- Turns four rows of 4.763 mm balls through 180° at a steel carriage's end, and greases them.
- Datum, seen from outside: x from rail centre, z from 7 mm above the rail's foot, depth from the carriage's end face.
- Ball rows: x ±13.2, z 10.3 and 18.7; returns: x ±22.88, z 10.4 and 18.6. Turn axis at depth 1.1.
- Inner turn guides at (±18.04, 14.5): 6 wide, 16 high, 4.1 deep.
- Carriage: 59 wide across the legs, 90 across the flanges, z 0 to 35; 2.5 mm hole at (7, 25), horizontal slots 2.5 x 3.6 at (±26.5, 14.5); M3 threads at (±14, 27.3) and (±25, 5.3).
- Seal plate at depth 10, held by the upper screws; the lower heads, 5.7 x 1.65, stay beneath it.
- Threaded brass port, 8 mm diameter, 7 long, at (0, 28).
- Rail: 28 wide, grooved for the balls. Bottom seals reach x ±18.8, z 4.1.
- Coolant, 70 °C, grease to 5 bar; 0.1 N per ball.
- 100,000 a year.

Balls press on the turns with only about 0.1 N each, so a moulding will do. Glass-filled polyamide, PA6-GF30, is moulded round the brass port.

All ball pockets open toward the carriage, so the mould opens straight. Their tracks are 5.2 mm across with 3° cheeks and flared mouths, and 1.46 mm of wall remains behind their deepest point. The window toward the rail is 4.5 mm wide, so a ball cannot drop through.

A channel 1.6 mm wide and 1.5 mm deep leads from the port to both guides. The carriage's end face closes it, which saves a cover.

Polyamide swells in coolant. The spigot at (7, 25) centres the cap and the two in slots set its height. The lower screw heads sit in pockets 2.5 mm deep, under the seal plate. Cored pockets in the outer face keep the thick areas from sinking.

CAD program (build123d, mm):

```python
"""End cap."""

from math import cos, radians, sin, tan
from build123d import *

RAIL = [(14, -7), (14, 0.2), (9.5, 4.7), (9.5, 9.4), (14, 13.9), (14, 15.1), (10.1, 19)]
RIDGE_Z = 14.5
RAIL_GAP = 0.3
LENGTH = 70.4
BREAK = 0.3
BALL_D = 4.763
GROOVE_R = 2.45
BORE_D = 5.2
ROW_X, ROW_RISE = 13.2, 4.2
RETURN_RISE = ROW_RISE - 0.1  # a ball that leaves its row lands on the thick side of the scoop
BALL_PITCH, ROW_BALLS, TURN_BALLS = 4.84, 15, 3
TURN_STEP = 180 / TURN_BALLS
TURN_R = BALL_PITCH / 2 / sin(radians(TURN_STEP / 2))
TURN_X, TURN_Y = ROW_X + TURN_R, ROW_BALLS * BALL_PITCH / 2
LEAD = TURN_Y - LENGTH / 2
GROOVE_SHIFT = (GROOVE_R - BALL_D / 2) * cos(radians(45))
CIRCUITS = [(side, level) for side in (1, -1) for level in (1, -1)]
CAP_W, CAP_T, CAP_BOTTOM, CAP_TOP, CAP_CORNER, CAP_FOOT_R, DRAFT = 58.8, 10, 1.2, 33.8, 1.4, 2, 0.6
PORT_Z = 28
INSERT_D, INSERT_L, THROAT_D = 8, 7, 6.4
SCREW_CLEAR = 3.4
SEAL_SCREWS = [(side * 14, 27.3) for side in (1, -1)]
LEG_SCREWS = [(side * 25, 5.3) for side in (1, -1)]
HEAD_ROOM_D = 6
HEAD_ROOM_DEPTH = 2.5
LEG_SPIGOTS = [(side * 26.5, RIDGE_Z) for side in (1, -1)]  # in slots: they set only the cap's height
SPIGOTS = [*LEG_SPIGOTS, (7, 25)]  # the third centres the cap, which swells both ways from it
SPIGOT_D = 2.5
SPIGOT_H = 2
SPIGOT_PLAY = 0.07
GUIDE_PLAY = 0.1
SCOOP_X, SCOOP_W, SCOOP_DEPTH, SCOOP_RADII = 13.35, 4.5, 5.7, (3, 1)
CHANNEL_Z, CHANNEL_W, CHANNEL_DEPTH, WELL_D, CORING_R = 31, 1.6, 1.5, 8.4, 0.7
GUIDE_R = 3
GUIDE_L = 16
CHEEK_DRAFT = 3
FLARE = 10
GATE_ROOM = (2 * GUIDE_R - 0.4, GUIDE_L + 1)
GUIDES = [(side * TURN_X, RIDGE_Z) for side in (1, -1)]
CORINGS = [(8.7, 26.6, 3.6, 10, 7), (14, 23.3, 4.6, 1.8, 5), (22.4, 27.5, 9.8, 8.2, 7),  # x, z, width, height, depth
           (25.9, 15.8, 3, 12, 3.2), (26.3, RIDGE_Z, 2, 2.2, 8)]
BRIDGE_CORING = (21.3, 10, 1.5, 6)  # z, width, height, depth in the inner face
RECESS_X = 18.5
RECESS_Z = 4.3
ON_BASE = (Align.CENTER, Align.CENTER, Align.MIN)


def mirrored(half):
    return half + [(-x, z) for x, z in reversed(half)]


def rows(x=ROW_X, shift=0):
    """The four ball rows at x, shifted along their lines of contact, away from the rail."""
    return [(side * (x + shift), RIDGE_Z + level * (ROW_RISE + shift)) for side, level in CIRCUITS]


def rail_section(gap, grooves=True):
    """The rail's section with a gap all round."""
    with BuildSketch() as section:
        Polygon(*mirrored(RAIL), align=None)
        offset(amount=gap, kind=Kind.INTERSECTION)
        if grooves:
            with Locations(*rows(shift=GROOVE_SHIFT)):
                Circle(GROOVE_R - gap, mode=Mode.SUBTRACT)
    return section.sketch


def cap_outline():
    with BuildSketch() as outline:
        with Locations((0, (CAP_TOP + CAP_BOTTOM) / 2)):
            Rectangle(CAP_W, CAP_TOP - CAP_BOTTOM)
        fillet(outline.vertices().group_by(Axis.Y)[0], CAP_FOOT_R)
        chamfer(outline.vertices().group_by(Axis.Y)[-1], CAP_CORNER)
    return outline.sketch


def cap_blank():
    """The end cap without its pockets. It lies on its inner face, y up the block."""
    outside = Plane.XY.offset(CAP_T).rotated((0, 180, 0))
    with BuildPart() as blank:
        with BuildSketch():
            add(cap_outline())
            add(rail_section(RAIL_GAP), mode=Mode.SUBTRACT)
            Rectangle(2 * RECESS_X, 2 * RECESS_Z, mode=Mode.SUBTRACT)  # takes the ends of the bottom seals
        extrude(amount=CAP_T, taper=DRAFT)
        for x, z, width, height, depth in CORINGS:
            with BuildSketch(outside), Locations((x, z), (-x, z)):
                RectangleRounded(width, height, CORING_R)
            extrude(amount=depth, taper=1, mode=Mode.SUBTRACT)
        with BuildSketch(outside), Locations(*SEAL_SCREWS, *LEG_SCREWS):
            Circle(SCREW_CLEAR / 2 + CAP_T * tan(radians(DRAFT)))
        extrude(amount=CAP_T, taper=DRAFT, mode=Mode.SUBTRACT)
        with Locations((0, 0, CAP_T)), Locations(*LEG_SCREWS):
            Hole(HEAD_ROOM_D / 2, HEAD_ROOM_DEPTH)
        with BuildSketch(), Locations(*SPIGOTS):
            Circle(SPIGOT_D / 2 - SPIGOT_PLAY)
        extrude(amount=-SPIGOT_H)
        chamfer(blank.edges().group_by(Axis.Z)[0], BREAK)
    return blank.part


def cap_pockets():
    """The hollows in the cap's inner face."""
    with BuildPart() as pockets:
        with Locations((TURN_X, RIDGE_Z + RETURN_RISE)):
            add(turn_pocket())
        mirror(about=Plane.ZX.offset(RIDGE_Z))
        mirror(about=Plane.YZ)
        with Locations(*GUIDES):
            add(guide_blank(GUIDE_PLAY))
        with BuildSketch():  # grease channel from the port to both guides
            with BuildLine():
                FilletPolyline(*mirrored([(TURN_X, RIDGE_Z), (TURN_X, CHANNEL_Z)]), radius=CHANNEL_W)
            trace(line_width=CHANNEL_W)
            with Locations((0, PORT_Z)):
                Circle(WELL_D / 2)
            with Locations(*GUIDES):  # room for the guides' gate marks
                Rectangle(*GATE_ROOM)
        extrude(amount=CHANNEL_DEPTH)
        with Locations((0, PORT_Z)):
            Cylinder(THROAT_D / 2, CAP_T - INSERT_L, align=ON_BASE)
        z, width, height, depth = BRIDGE_CORING
        with BuildSketch(), Locations((0, z)):
            RectangleRounded(width, height, CORING_R)
        extrude(amount=depth, taper=DRAFT)
    return pockets.part


def guide_blank(play=0):
    """A half cylinder on a low base, along y."""
    with BuildPart() as blank:
        with BuildSketch(Plane.XZ):
            SlotCenterToCenter(2 * LEAD, 2 * (GUIDE_R + play), rotation=90)
        extrude(amount=GUIDE_L, both=True)
        with BuildSketch():
            Rectangle(4 * GUIDE_R, GUIDE_L + 2 * play)
        extrude(amount=2 * GUIDE_R, taper=2, mode=Mode.INTERSECT)
    return blank.part


def turn_pocket():
    """The room of the upper right ball turn, about y, with drafted cheeks and flared mouths."""
    with BuildPart() as pocket:
        with BuildSketch(Plane.XY.offset(LEAD)) as half:
            with BuildLine():
                track = CenterArc((TURN_R, 0), BORE_D / 2, CHEEK_DRAFT - 90, 180 - 2 * CHEEK_DRAFT)
                cheek = (track @ 1).Y + (track @ 1).X * tan(radians(CHEEK_DRAFT))
                Polyline(track @ 1, (0, cheek), (0, -cheek), track @ 0)
            make_face()
        revolve(axis=Axis((0, 0, LEAD), (0, -1, 0)), revolution_arc=180)
        extrude(pocket.faces().filter_by(Plane.XY), amount=LEAD, taper=-FLARE)
        # A window toward the rail, narrower than a ball, gives the scoop a blunt lip outside the balls' way
        with BuildSketch(Plane((SCOOP_X - TURN_X, 0, 0), x_dir=(1, -1, 0), z_dir=(-1, -1, 0))) as window:
            Trapezoid(SCOOP_W, SCOOP_DEPTH, 90 - DRAFT, align=(Align.CENTER, Align.MIN))
            for corner, radius in zip((0, -1), SCOOP_RADII):
                fillet(window.vertices().group_by(Axis.Y)[-1].sort_by(Axis.X)[corner], radius)
        extrude(amount=BORE_D / 2)
    return pocket.part


with BuildPart() as cap:
    add(cap_blank())
    add(cap_pockets(), mode=Mode.SUBTRACT)
    with Locations((0, PORT_Z, CAP_T)):
        Hole(INSERT_D / 2, INSERT_L)

result = cap.part
```
